Inside a robot's hollow forearm joint, a torch cable twists next to thin motor leads. The liner keeps them apart. Levels in mm along the bore, counted toward the torch.

- Bore: 50 across, from 61 to 318, widened to 52 round the grommet, turning with the liner.
- Torch cable: 26 across, free to slide and twist.
- Outside the liner: four leads up to 5 thick. They enter at the rear and leave through a slot in the bore's wall at 252 to 300.
- A rubber grommet at 63 to 73 grips a tube of 35.
- At the front face, eight screw heads, 13 across, stand on a 65 circle from 22.5°. The leads' way must be shut there against spatter.
- An M5 screw comes in radially at 310, its tip 20 from the axis.
- The liner must come out forward, past the screw heads, with the forearm in place: the leads' plugs, 28 x 10, need the whole bore.
- From 452 to 580, on the slot's side, the forearm's motor cover stands 16 from the bore's axis.
- 400 a year.

The cable wants a smooth, insulating tube, and the front end has a collar, a groove and scallops. Printed PA12 gives all of it in one piece; at 400 a year a mould with a core this long would not pay.

The tube is 35 mm outside and 31 inside. That leaves 2.5 mm round the torch cable, and 7.5 mm outside for leads of 5. It runs from 62 to the front face, so the grommet grips its rear end.

Behind the front face a collar of 48.5 mm centres the tube and closes the leads' way, just past their slot. A flange, 56 across and 3 thick, stops against the face. Eight scallops of 13.6 mm let it pass the screw heads.

The screw's tip enters a groove 5.4 mm wide that runs right round the collar, so the screw finds it in any of the eight positions that the scallops allow. With that one screw out, the liner draws forward, but not straight all the way. After 131 mm its flange, 28 from the axis, would meet the motor cover at 16, so there the front end must be swung 12 mm away from the cover. The 125 mm of tube still in the bore have play enough to let it swing 18, even with a lead of 5 beside them. Both mouths of the bore are flared to spare the cable.

The model, in FreeCAD:

```python
"""Arm liner. It parts the torch cable from the wrist leads, and its flange shuts their way toward the arc. One screw holds it; drawn out forward, it leaves the whole bore to their plugs."""

import FreeCAD as App
import Part
from FreeCAD import Vector

CAP_HEAD = {3: (5.5, 2.5), 4: (7, 3), 5: (8.5, 4), 6: (10, 5), 8: (13, 6), 10: (16, 8), 12: (18, 10), 16: (24, 14)}  # ISO 4762: head, key

TUBE_END = 60
ROOT_FRONT = 318
ARM_BORE = 50
ROOT_BOLTS = (32.5, 8, 22.5)  # radius, count, angle of the first
LINER_D, LINER_BORE, LINER_FLANGE = 35, 31, (56, 3)  # the tube's outside and bore; the flange's diameter and thickness
LINER_SCREW = (ROOT_FRONT - 8, 0)


def turned(*profile):
    """A solid about z from its half section (diameter, z)."""
    points = [Vector(d / 2, 0, z) for d, z in profile]
    face = Part.Face(Part.makePolygon(points + points[:1]))
    return face.revolve(Vector(0, 0, 0), Vector(0, 0, 1), 360)


SHAFT_START = TUBE_END + 1


def holes(d, radius, count, start, end):
    hole = Part.makeCylinder(d / 2, end - start, Vector(radius, 0, start))
    return [hole.rotated(Vector(0, 0, 0), Vector(0, 0, 1), 360 * k / count) for k in range(count)]


start, (flange, thick), fit = SHAFT_START + 1, LINER_FLANGE, ARM_BORE - 1.5
back, front = LINER_SCREW[0] - 2.7, LINER_SCREW[0] + 2.7
liner = turned((LINER_BORE + 1, start), (LINER_D - 1, start), (LINER_D, start + 1), (LINER_D, back - 4), (fit - 2, back - 4), (fit, back - 3), (fit, back), (39, back), (39, front),
               (fit, front), (fit, ROOT_FRONT), (flange, ROOT_FRONT), (flange, ROOT_FRONT + thick), (LINER_BORE + 4, ROOT_FRONT + thick), (LINER_BORE, ROOT_FRONT - 3), (LINER_BORE, start + 3))

# The first hole is cut on +x, where it takes away the flange's seam; then the whole part turns to the bolts' angle.
bolt_radius, bolt_count, bolt_angle = ROOT_BOLTS
liner = liner.cut(holes(CAP_HEAD[8][0] + 0.6, bolt_radius, bolt_count, ROOT_FRONT, ROOT_FRONT + thick))

result = liner.rotated(Vector(0, 0, 0), Vector(0, 0, 1), bolt_angle)
Part.show(result)
```
